On the rear wall of a drone's battery case sits a monitor board. It needs a cover that also closes an opening in that wall and gives the pack's catch something to hold.

Datum: the centre of the cover's seat on the wall; depth measured away from it, mm.

- Seat available: 71.4 wide, 46 high. The case's upright edges are rounded by 2, so the middle 67.4 of the width is flat.
- Board: 66 × 40, corner radius 2, its outer face at depth 15.5. Screws pass through it at ±30 across and ±17 up, into posts on the case. They may hold the cover too.
- The catch, 24 wide, hooks over the cover's top edge from the outside. It reaches to depth 13.8 and holds about 10 N upward.
- The board should be visible for inspection.
- Handled at every battery change, −10 to 40 °C.
- 300 packs a year.

A clear, tough box with one open side points to polycarbonate, vacuum-formed. I draw it over a plug, so that the inside comes out exact, because the inside has to meet the board.

The cover's outer face lies at depth 16.6 mm and its wall is 1.1 mm, so its inner face lies right on the board at 15.5 mm. Four 2.5 mm holes let the board's own screws clamp board and cover together.

The walls lean in 3° so that the part leaves the plug. Near the face it is still about 67 × 42 mm inside, enough for the board. The rim stops 0.2 mm short of the case, which keeps the clamping on the board's posts. Its sides stand over the case's rounded edges, so there the gap is 0.4 mm at the inside and opens to about 2 mm at the outside.

The outer edge is rounded by only 1.1 mm. That leaves the catch about 1.7 mm of straight wall to hook on.

The part in build123d (millimetres):

```python
"""Battery guard. Covers the pack's board and the opening in the case's wall; the board's screws hold it."""

import math
from build123d import *

BUTT = 0.2  # between the cover's trimmed rim and the seat
PILOT_CLEAR = 2.5
BATTERY_ENDS = (26.5, 145)
BATTERY_HALF = 35.7
GUARD_HEIGHT, GUARD_WALL, GUARD_CORNER, GUARD_DRAFT = 46, 1.1, 2.5, 3  # the clear cover over the pack's board
GIMBAL_X = 264


def corners(x, y):
    return [(a, b) for a in (-x, x) for b in (-y, y)]


def around(r, angles):
    return [(r * math.cos(math.radians(a)), r * math.sin(math.radians(a))) for a in angles]


def at(point, z_dir=(0, 0, 1), x_dir=None):
    return Location(Plane(point, x_dir, z_dir) if x_dir else Plane(point, z_dir=z_dir))


UP = (0, 0, 1)
DOWN = (0, 0, -1)
AHEAD = (1, 0, 0)
LEFT = (0, 1, 0)
BOARDS = {
    "Power board": (at((-1, 0, -14), DOWN, AHEAD), 66, 60, corners(28, 25), 2.4),
    "Autopilot board": (at((174, 0, -18), DOWN, AHEAD), 46, 56, corners(18, 23), 3.2),
    "Battery board": (at((11, 0, 31), AHEAD, LEFT), 66, 40, corners(30, 17), 2.4),
    "Carrier board": (at((-110, 0, 34), UP, AHEAD), 88, 58, [(x, y) for x in (-28, 36) for y in (-23, 23)], 2.7),
    "Tail board": (at((-226, 0, 18.5), AHEAD, LEFT), 33, 14, [(-13, 0), (13, 0)], 2.4),
    "Payload board": (at((213, 0, -5), AHEAD, LEFT), 66, 26, [(-18, 8), (18, 8)], 2.4),
    "Gimbal board": (at((GIMBAL_X, 0, 14), UP, AHEAD), 47, 0, around(19.5, (0, 120, 240)), 2.4),
    "Wing board": (at((92, 81, -4.5), UP, AHEAD), 40, 20, [(-16.5, 0), (16.5, 0)], 2.4),
    "Navigation board": (at((96, 124, 4), DOWN, AHEAD), 48, 50, corners(20, 21), 2.4),
}


def block(x, y, z, r=0, mode=Mode.ADD, place=Location()):
    """A box between three pairs of limits; r rounds its upright edges."""
    (x0, x1), (y0, y1), (z0, z1) = sorted(x), sorted(y), sorted(z)
    plane = Plane(place * Pos((x0 + x1) / 2, (y0 + y1) / 2, z0))
    with BuildSketch(plane) as outline:
        RectangleRounded(x1 - x0, y1 - y0, r) if r else Rectangle(x1 - x0, y1 - y0)
    return extrude(outline.sketch, amount=z1 - z0, dir=plane.z_dir, mode=mode)


def posts(places, d, span, mode=Mode.ADD):
    """A cylinder along the z axis of each place, between two limits."""
    with Locations(*[p * Pos(0, 0, sum(span) / 2) for p in places]):
        Cylinder(d / 2, abs(span[1] - span[0]), mode=mode)


def holes(places, d, span):
    posts(places, d, span, Mode.SUBTRACT)


def span(half):
    return (-half, half)


def spots(points, z=0):
    return [Pos(x, y, z) for x, y in points]


ALL = span(700)
CUT = Mode.SUBTRACT
GUARD_DEPTH = BATTERY_ENDS[0] - BOARDS["Battery board"][0].position.X + GUARD_WALL


def guard_body(inset=0.0, below=0):
    inset_at_foot = inset - below * math.tan(math.radians(GUARD_DRAFT))
    with BuildPart() as guard:
        with BuildSketch(Plane.XY.offset(-below)):
            RectangleRounded(2 * (BATTERY_HALF - inset_at_foot), GUARD_HEIGHT - 2 * inset_at_foot, GUARD_CORNER + GUARD_WALL - inset_at_foot)
        extrude(amount=GUARD_DEPTH - inset + below, taper=GUARD_DRAFT)
    return guard.part


with BuildPart() as guard:
    add(guard_body())
    fillet(guard.edges().group_by(Axis.Z)[-1], GUARD_WALL)
    add(guard_body(GUARD_WALL), mode=CUT)
    block(ALL, ALL, (-1, BUTT), mode=CUT)
    holes(spots(BOARDS["Battery board"][3], GUARD_DEPTH), PILOT_CLEAR, (-GUARD_WALL, 0))

result = guard.part
```
